A gearhead takes its drive from a servo motor with a plain shaft. This part joins that shaft to the first bevel pinion. All positions are along its axis, from the pinion's cone apex.

- Pinion: bore 10, from 11.8 to 21.5, with a 3 mm keyway; it pushes away from the apex with 129 N or toward it with 10 N.
- Two ball bearings, 17 x 35 x 10, from 21.5 to 41.5.
- Motor shaft: 9 k6, smooth, tip at 36. It must be gripped without play and released for service.
- A separate clamp ring, bore 12, lies from 43.5 to 52.5. It has one slit, and a 2 mm pin pointing inward at 48, 150° round from the slit, to keep it in place when slack.
- Torque 2.7 Nm peak, both ways; 8,000 rpm.
- Make 2,000 a year.

The motor end has to flex and the gear end has to stay true, so one tough steel does both: 42CrMo4 bar, quenched and tempered, turned and then ground on its seats.

Diameters rise from the pinion, 10, 17 and 21 mm, so pinion and bearings slide on from one end and stack against the 21 mm collar. A circlip groove in front of the pinion closes the stack. The pinion sits on a 0.02 mm press with a keyway 1.8 mm deep; torsion in that 10 mm seat is 16 x 2,700 / (π x 10³) = 14 MPa.

The motor shaft enters a 9.02 mm bore that ends 2.5 mm beyond its tip. Under the ring the wall is only 1.5 mm, and a 1 mm slot cuts it into two halves that close easily. A 2.2 mm hole in one half takes the ring's pin and holds the slits in line.

CAD program (OpenSCAD, mm):

```openscad
// Input shaft.

$fn = 96;

LEAD = 0.3;  // lead-in chamfer
BEARING_GRIP = 0.008;  // k5 or m5 seat over the bore of a bearing
SLIDE = 0.02;  // play in a keyed or clamped hub
BEARING_BORE = 17;  // 6003
SEAT_W = 10;
CLIP_D = 9.6;  // DIN 471
CLIP_THICKNESS = 1;
CLIP_PLAY = 0.1;
SEAT_AT = 21.5;
CLAMP_W = 9;
CLAMP_BORE = 12;
CLAMP_AT = 43.5;
CLAMP_FLAT_ANGLE = -30;
DOWEL_CLEAR = 2.2;
SLEEVE_SLIT = 1;
SLEEVE_FLOOR = 35;
COLLAR_D = 21;
BEVEL_BORE = 10;
BEVEL_FRONT = 11.8;
BEVEL_NOSE = 9.5;
BEVEL_KEY = 3;
BEVEL_KEY_LENGTH = 8;
BEVEL_KEY_DEPTH = 1.8;
BEVEL_GRIP = 0.02;  // a light press; the key drives
BEVEL_KEY_AT = (BEVEL_FRONT + SEAT_AT) / 2;
MOTOR_SHAFT_D = 9;

CLAMP_MIDDLE = CLAMP_AT + CLAMP_W / 2;
CLAMP_END = CLAMP_AT + CLAMP_W;
GEAR_SEAT = BEVEL_BORE + BEVEL_GRIP;
JOURNAL_17 = BEARING_BORE + BEARING_GRIP;
JOURNAL_START = SEAT_AT + 0.2;
JOURNAL_END = SEAT_AT + 2 * SEAT_W;
SLEEVE_D = CLAMP_BORE - SLIDE;
SLEEVE_BORE = MOTOR_SHAFT_D + SLIDE;  // F7, for a k6 motor shaft
BORE_LEAD = 0.5;
BORE_START = SLEEVE_FLOOR - 2 + BORE_LEAD;
eps = 0.01;

// The stepped round, with every outer corner chamfered.
module input_outer() {
    rotate_extrude()
        polygon([
            [0, BEVEL_NOSE],
            [GEAR_SEAT / 2 - LEAD, BEVEL_NOSE],
            [GEAR_SEAT / 2, BEVEL_NOSE + LEAD],
            [GEAR_SEAT / 2, JOURNAL_START],
            [JOURNAL_17 / 2 - LEAD, JOURNAL_START],
            [JOURNAL_17 / 2, JOURNAL_START + LEAD],
            [JOURNAL_17 / 2, JOURNAL_END],
            [COLLAR_D / 2 - LEAD, JOURNAL_END],
            [COLLAR_D / 2, JOURNAL_END + LEAD],
            [COLLAR_D / 2, CLAMP_AT - LEAD],
            [COLLAR_D / 2 - LEAD, CLAMP_AT],
            [SLEEVE_D / 2, CLAMP_AT],
            [SLEEVE_D / 2, CLAMP_END - LEAD],
            [SLEEVE_D / 2 - LEAD, CLAMP_END],
            [0, CLAMP_END]
        ]);
}

module input_bore() {
    rotate_extrude()
        polygon([
            [0, BORE_START],
            [SLEEVE_BORE / 2, BORE_START],
            [SLEEVE_BORE / 2, CLAMP_END - BORE_LEAD],
            [SLEEVE_BORE / 2 + BORE_LEAD + eps, CLAMP_END + eps],
            [0, CLAMP_END + eps]
        ]);
}

// Groove for a circlip that bears on the end of the gear seat.
module groove(d, start, end, seat) {
    rotate_extrude()
        translate([d / 2, start])
            square([(seat + 1 - d) / 2, end - start]);
}

module keyway(shaft, at, width, length, depth) {
    translate([shaft / 2 - depth, 0, at])
        rotate([0, 90, 0])
            linear_extrude(depth + 1)
                hull()
                    for (side = [-1, 1])
                        translate([side * (length - width) / 2, 0])
                            circle(d = width);
}

difference() {
    input_outer();
    input_bore();
    groove(CLIP_D, BEVEL_FRONT - CLIP_THICKNESS - CLIP_PLAY, BEVEL_FRONT, GEAR_SEAT);
    keyway(BEVEL_BORE, BEVEL_KEY_AT, BEVEL_KEY, BEVEL_KEY_LENGTH, BEVEL_KEY_DEPTH);

    // in line with the clamp ring's slit
    translate([-COLLAR_D / 2, -SLEEVE_SLIT / 2, CLAMP_AT + 0.5])
        cube([COLLAR_D, SLEEVE_SLIT, CLAMP_W]);

    // dowel hole through one wall of the sleeve
    translate([0, 0, CLAMP_MIDDLE])
        rotate([0, 90, CLAMP_FLAT_ANGLE])
            cylinder(d = DOWEL_CLEAR, h = CLAMP_BORE);
}
```
